A 1.5 kW servo motor rolls a robot's forearm through a gear train, and this is the gear on the motor's shaft.

Measure from the motor's flange face. The shaft is 19 mm with a 6 mm key, runs from a collar at 5 to its end at 45, and has an M6 thread in the end. The mating gear has 38 teeth of module 2, 20° pressure angle; its teeth lie from 22 to 44, and its axis is 62 mm away. Motor and gear must come out together through the housing's 95 mm pilot bore.

Torque peaks near 16 N m, at up to 3,000 rpm, with constant reversals. Backlash at the mesh should be about 0.1 mm, since it shows in the work. Oil splash reaches the teeth. Quantity: 40 a year.

The centre distance settles the teeth: 62 × 2 / 2 − 38 = 24. Their tips measure 52 mm, so the gear passes the 95 mm bore easily.

Strength is no problem: 16 N m on a 24 mm radius is 670 N. Wear under reversals is, because it would open the backlash. So the part is 16MnCr5, turned, broached and hobbed soft, then case-hardened, with bore and flanks ground.

The teeth run from 22 to 46 mm, 2 mm past the mate. Between them and the collar is a 36 mm hub, smaller than the 43 mm root circle, so the hob runs out freely. The whole gear is 41 mm long on 40 mm of shaft. That last millimetre lets a washer and the end screw clamp the gear against the collar. Each mate's teeth are thinned by half of the 0.1 mm backlash.

The part in CadQuery (millimetres):

```python
"""J4 pinion. z = 0 is its end at the shaft's collar, 5 mm from the motor's flange face, and z rises toward the end of the shaft."""

import math
import cadquery as cq

LEAD_IN = 0.5
BACKLASH = 0.1  # of a mesh, on its pitch circle: half comes off each mate
KEYSEAT = {4: 2.5, 6: 3.5, 8: 4, 16: 6}  # DIN 6885: depth in the shaft, by the key's width
KEY_HEIGHT = {4: 4, 6: 6, 8: 7, 16: 10}
KEY_ROOM = 0.3


def polar(radius, angle):
    return radius * math.cos(math.radians(angle)), radius * math.sin(math.radians(angle))


MOTOR_COLLAR = 5
MOTOR_SHAFT = 45
PINION_LENGTH = MOTOR_SHAFT - MOTOR_COLLAR + 1


def half_tooth(module, teeth, radius):
    """Half the angle of a 20 degree involute tooth at that radius, in degrees."""
    pitch, pressure = module * teeth / 2, math.radians(20)
    roll = math.acos(min(pitch * math.cos(pressure) / radius, 1))
    return math.degrees((math.pi * module - BACKLASH) / (4 * pitch) + math.tan(pressure) - pressure - math.tan(roll) + roll)


def hobbed(body, module, teeth, start, end):
    """Cuts the gaps of a spur gear that has a tooth on +x."""
    pitch = module * teeth / 2
    root, top = pitch - 1.25 * module, pitch + module + 0.2
    low = max(root, pitch * math.cos(math.radians(20)))
    gap = 180 / teeth
    left, right = (
        [polar(r, gap + way * (gap - half_tooth(module, teeth, r))) for r in (root, low, (low + top) / 2, top)]
        for way in (1, -1)
    )
    one = (
        cq.Workplane("XY", origin=(0, 0, start))
        .moveTo(*right[0])
        .lineTo(*right[1])
        .threePointArc(right[2], right[3])
        .lineTo(*left[3])
        .threePointArc(left[2], left[1])
        .lineTo(*left[0])
        .close()
        .extrude(end - start)
        .val()
    )
    gaps = cq.Workplane("XY").polarArray(0, 0, 360, teeth).eachpoint(lambda place: one.moved(place))
    return body.cut(gaps)


def keyway_top(d, key):
    return d / 2 - KEYSEAT[key] + KEY_HEIGHT[key] + KEY_ROOM


module = 2
teeth = 24
teeth_start = 17
shaft = 19
key = 6
hub = 36 / 2
bore = shaft / 2
tip = module * (teeth + 2) / 2

# Outside and inside, with a lead-in at every square edge
part = (
    cq.Workplane("XZ")
    .polyline([
        (bore + LEAD_IN, 0),
        (hub - LEAD_IN, 0),
        (hub, LEAD_IN),
        (hub, teeth_start),
        (tip - LEAD_IN, teeth_start),
        (tip, teeth_start + LEAD_IN),
        (tip, PINION_LENGTH - LEAD_IN),
        (tip - LEAD_IN, PINION_LENGTH),
        (bore + LEAD_IN, PINION_LENGTH),
        (bore, PINION_LENGTH - LEAD_IN),
        (bore, LEAD_IN),
    ])
    .close()
    .revolve(360, (0, 0, 0), (0, 1, 0))
)

# A DIN 6885 keyway on the +x side of the bore
part = part.cut(cq.Workplane("XY").box(keyway_top(shaft, key), key, PINION_LENGTH, centered=(False, True, False)))

result = hobbed(part, module, teeth, teeth_start, PINION_LENGTH)
```
